The cable drum of a pipe crawler's reel, about 10 kg when full, turns on one shaft, driven at 25 N m through the right-hand sprocket and held there by a brake that can reach 87 N m; 300 are made a year. From the drum's middle outward on both sides, the shaft carries a hub of 20 mm bore at 100 to 120 mm, a sprocket from 120 to 153, both on one 6 × 6 × 36 mm key centred at 122, and a bearing of 20 mm bore at 153 to 165. On the left a 3 mm cable comes in from the side at 88 mm and runs out to a 10 mm slip-ring rotor in the shaft's end, and on the right a hand crank with a 10 mm square must reach the shaft outside a plate at 160 mm.

I start from bright 303 bar of 25 mm and leave its middle 200 mm as drawn. Only the ends are turned, to 20.01 mm, which presses lightly into the bearings. The steps at 100 mm locate the two hubs, so no collars are needed.

The full brake torque acts on the solid right end: 16 × 87,000 / (π × 20³) = 55 MPa, before the keyway's notch. That is modest for this steel.

On the left a 10 mm hole runs 83 mm deep and meets an 8 mm cross hole, so the cable passes under hub, sprocket and bearing. The keyway leaves only 1.5 mm over this hole. I accept that because the drive comes in at the other end, and only the left hub's share of the torque and the left sprocket's small load pass here.

The right end reaches 180 mm, 20 mm beyond the plate, and has a 10 mm square socket 12 mm deep for the crank.

The model, in OpenSCAD:

```openscad
// Drum shaft.

$fn = 96;

REEL_PRESS = 0.01;
SHAFT_D = 20;
SHAFT_MID = 25;
SHAFT_STEP = 100;
SHAFT_ENDS = [-165, 180];
DRUM_KEY = [36, 6];
KEY_Y = 122;
TETHER_IN = -88;
eps = 0.01;

r = (SHAFT_D + REEL_PRESS) / 2;
near = SHAFT_ENDS[0];
far = SHAFT_ENDS[1];

// A blind hole along +z that ends in the drill's point.
module drilled(d, deep) {
    rotate_extrude()
        polygon([[0, -eps], [d / 2, -eps], [d / 2, deep], [0, deep + 0.3 * d]]);
}

// A slot along y, measured over its round ends.
module slot(size) {
    hull()
        for (s = [-1, 1])
            translate([0, s * (size[0] - size[1]) / 2])
                circle(d = size[1]);
}

difference() {
    rotate_extrude()
        polygon([
            [0, near], [r - 0.6, near], [r, near + 0.6],
            [r, -SHAFT_STEP], [SHAFT_MID / 2, -SHAFT_STEP],
            [SHAFT_MID / 2, SHAFT_STEP], [r, SHAFT_STEP],
            [r, far - 0.6], [r - 0.6, far], [0, far]
        ]);

    for (y = [KEY_Y, -KEY_Y])
        rotate([90, 0, 90])
            translate([0, y, SHAFT_D / 2 - 3.5])
                linear_extrude(4)
                    slot(DRUM_KEY);

    // the tether's cores run to the slip ring
    translate([0, 0, near])
        drilled(10, TETHER_IN - near + 6);
    translate([0, 0, TETHER_IN])
        rotate([0, 90, 0])
            cylinder(d = 8, h = SHAFT_MID / 2 + eps);

    translate([0, 0, far])
        rotate([180, 0, 0])
            drilled(10, 16);
    // socket for a hand crank
    translate([-5, -5, far - 12])
        cube([10, 10, 12 + eps]);
}
```
